The last bend of a robot arm needs a housing that swings between two fork tines and holds the hand's motor. Datum: where the bend axis (y) crosses the hand's axis (z).

- Tines: inner faces at y = ±26.5. The fork's root, with its plug, is 52 mm from the bend axis.
- Left: reducer output, face at y = 19, pilot 32 mm, body 48 mm ending at y = 21.5. Six M3 with button heads, 1.65 mm high, on a 22 mm circle, at 0, 36, 144, 180, 216 and 324° from x; 3 mm dowel at 90°.
- Right: ball bearing 30 x 37 x 4, through which the cables enter.
- Front: motor adapter on z = 33, 50 mm across, with a 36 mm collar 2 mm high; four M3 on a 43 mm circle; 3 mm dowel at x = 21.5.
- Motor: 32 mm across, back to z = -23. Cables coil loosely round its 21 mm tail. Its cable outlet stands out at the side, at x = -22.5 to -12, y = 2 to 8 and z = -2 to 8, and goes in from the front with it.
- Rear cap: M3 at (±26, ±11).
- Two cable clips: 5 mm pegs, 4.5 mm long, pushed in from the rear at (20.5, -2) and (-20, -3), with their seats at z = 10.
- Zero pin: 3 mm, through the right tine at x = 31, z = 0.
- Peak torque 23 N m. Two a year.

Every seat here is bored from one of four sides, and the piece is small, so I mill it from a block of 6061. A casting would need the same cuts.

The body is a drum of 42 mm radius round the bend axis, which clears the fork's root by 10 mm at any angle. It is 50 mm wide and runs 1.5 mm from each tine. Flats at z = 33 and z = -26 take the adapter and the cap.

A 33.5 mm bore from the right gives a key its way to the reducer's screws, and a 2.8 mm web remains under their heads. The web ends at y = 16.2, just where the 32.4 mm motor bore begins, so there is nothing to spare in width. The bearing sits at the mouth of the same bore.

Round the motor's tail a wider room opens to the rear for the cable coil. It leaves only 1 mm of metal behind the bearing's shoulder. That is the thinnest place, but the shoulder runs all round.

On the left the room ends at y = 16.15, which is 0.05 mm short of the web and clears the motor by 0.15 mm. If it reached y = 16.3, it would cut a step 0.1 mm deep into the web under the edges of four screw heads.

CAD program (CadQuery, mm):

```python
"""Wrist housing."""

import math
import cadquery as cq

TOP = "XY"
SIDE = "XZ"


def ring(count, circle, start=None):
    turns = [math.radians((180 / count if start is None else start) + 360 * k / count) for k in range(count)]
    return [(circle / 2 * math.cos(t), circle / 2 * math.sin(t)) for t in turns]


def corners(u, v):
    return [(a * u, b * v) for a, b in ((1, 1), (-1, 1), (-1, -1), (1, -1))]


def oblong(u0, u1, v0, v1, r):
    return [(u1 - r, v1 - r, r), (u0 + r, v1 - r, r), (u0 + r, v0 + r, r), (u1 - r, v0 + r, r)]


WRIST = 70
STOCK = 2
LEAD_IN = 0.5
CLEAR = {2.5: 2.9, 3: 3.4, 4: 4.5, 5: 5.5, 6: 6.6, 8: 9, 10: 11}  # ISO 273 medium
GEARS = {5: dict(thick=5, body=48, length=19, proud=2.5, hub=32, hub_circle=22, hub_screw=3),
         6: dict(length=21, circle=43, count=4)}
MOTORS = {6: dict(d=32)}
ADAPTERS = {6: (5, 1, 1.5)}  # thickness, depth of the gear's pilot, metal under the motor's screws
ADAPTER_PINS = {6: (3, 14, 5)}  # dowels that clock adapter and gear: diameter, length, depth in the link
HUB_PINS = {5: (3, 8, 5.5)}  # dowels of the outputs: diameter, length, depth in the gear
ZERO_PINS = {5: (3, (31, 0))}  # diameter and place of the holes that line up at a joint's zero
ADAPTER_COLLAR = 36
PIVOTS = {5: dict(outside=37, width=4, link=25)}  # the output's screws and dowel pass through J5's bearing
PRESS = 0.02
J5_SEAT = 33
J5_FACE = J5_SEAT + GEARS[5]["thick"] - GEARS[5]["length"]
WRIST_R = 42
WRIST_BACK = -26
WRIST_SCREWS = corners(26, 11)
WRIST_ROOM = [(18, -2, 8.5), (6, 2.15, 14), (-6, 2.15, 14), (-18, 1.5, 8.5), (-18, -2, 8.5), (-6, -6, 14), (6, -6, 14)]  # it leaves 1 behind the J5 bearing, and ends just short of the web under the J5 screws
FLANGE_T = 11
J6_SEAT = WRIST - FLANGE_T - GEARS[6]["length"] - ADAPTERS[6][0]
J6_OUTLET = oblong(-22.5, -12, 2, 8, 2.3)
PEG = (5, 4.5)
WRIST_FLOOR = 10
CLIPS = {"J6 lead clip": (-20, -3), "Wrist clip": (20.5, -2)}
J5_HEADS, J5_MOUTH = J5_FACE - 2.8, J5_FACE + GEARS[5]["proud"] - 0.5

# six of a ring of ten, whose heads stand on either side of the J6 motor
HUB_RING = [p for k, p in enumerate(ring(10, GEARS[5]["hub_circle"], 0)) if k % 5 not in (2, 3)]


def slab(outline, a, b):
    """The arcs and tangents of an outline, extruded from height a to b."""
    ways = [math.atan2(v1 - v0, u1 - u0) + math.asin((r0 - r1) / math.hypot(u1 - u0, v1 - v0))
            for (u0, v0, r0), (u1, v1, r1) in zip(outline, outline[1:] + outline[:1])]
    body = cq.Workplane(TOP).workplane(offset=a)
    for k, ((u, v, r), come, go) in enumerate(zip(outline, ways[-1:] + ways, ways)):
        sweep = (go - come) % math.tau
        start, middle, end = [(u + r * math.sin(t), v - r * math.cos(t)) for t in (come, come + sweep / 2, go)]
        body = body.lineTo(*start) if k else body.moveTo(*start)
        body = body.threePointArc(middle, end)
    return body.close().extrude(b - a)


def posts(view, points, d, a, b):
    """Cylinders from height a to b; on the side, heights are along y."""
    way = -1 if view == SIDE else 1
    return cq.Workplane(view).workplane(offset=way * a).pushPoints(points).circle(d / 2).extrude(way * (b - a))


def seat(view, d, mouth, floor):
    """A round seat on the view's axis, with a lead-in at its mouth."""
    r = d / 2
    lead = mouth + math.copysign(LEAD_IN, floor - mouth)
    return (
        cq.Workplane("XY" if view == SIDE else "XZ")
        .polyline([(0, mouth), (r + LEAD_IN, mouth), (r, lead), (r, floor), (0, floor)])
        .close()
        .revolve(360, (0, 0), (0, 1))
    )


link = PIVOTS[5]["link"]
outside = PIVOTS[5]["outside"]
centre = [(0, 0)]

wrist = (
    cq.Workplane(SIDE)
    .circle(WRIST_R)
    .extrude(link, both=True)
    .intersect(
        cq.Workplane(TOP)
        .box(3 * WRIST_R, 3 * WRIST_R, J6_SEAT - WRIST_BACK)
        .translate((0, 0, (J6_SEAT + WRIST_BACK) / 2))
    )
)

# the gear's output on the left, the support bearing on the right
wrist = (
    wrist
    .cut(posts(SIDE, centre, GEARS[5]["body"] + 1, link, J5_MOUTH))  # gear room
    .cut(seat(SIDE, GEARS[5]["hub"], J5_MOUTH, J5_FACE))  # output pilot
    .cut(posts(SIDE, centre, outside - 3.5, -link, J5_HEADS))  # way to the output screws
    .cut(seat(SIDE, outside - PRESS, -link, PIVOTS[5]["width"] - link))  # bearing seat
)

# cable room, J6 motor and its outlet
wrist = (
    wrist
    .cut(slab(WRIST_ROOM, WRIST_BACK, WRIST_FLOOR))
    .cut(seat(TOP, ADAPTER_COLLAR, J6_SEAT, J6_SEAT - 2.5))
    .cut(posts(TOP, centre, MOTORS[6]["d"] + 0.4, J6_SEAT - 2.5, WRIST_FLOOR - 1))
    .cut(slab([(u, v, r + 1) for u, v, r in J6_OUTLET], J6_SEAT, WRIST_FLOOR - 1))
)

# holes
adapter_d, _, adapter_deep = ADAPTER_PINS[6]
zero_d, zero_at = ZERO_PINS[5]
wrist = (
    wrist
    .cut(posts(SIDE, HUB_RING, CLEAR[GEARS[5]["hub_screw"]], J5_FACE, J5_HEADS - STOCK - 1))  # output screws
    .cut(posts(SIDE, ring(1, GEARS[5]["hub_circle"], 90), HUB_PINS[5][0], J5_FACE, J5_HEADS - STOCK - 1))  # output dowel
    .cut(posts(SIDE, [zero_at], zero_d, -link, 6 - link))  # J5 zero
    .cut(posts(TOP, ring(1, GEARS[6]["circle"], 0), adapter_d, J6_SEAT, J6_SEAT - adapter_deep - 1))  # adapter dowel
    .cut(posts(TOP, list(CLIPS.values()), PEG[0], WRIST_FLOOR, WRIST_FLOOR + PEG[1] + 0.5))  # clips
    .cut(posts(TOP, ring(GEARS[6]["count"], GEARS[6]["circle"]), 3, J6_SEAT, J6_SEAT - 8))  # J6 gear screws
    .cut(posts(TOP, WRIST_SCREWS, 3, WRIST_BACK, WRIST_BACK + 8))  # cap screws
)

result = wrist
```
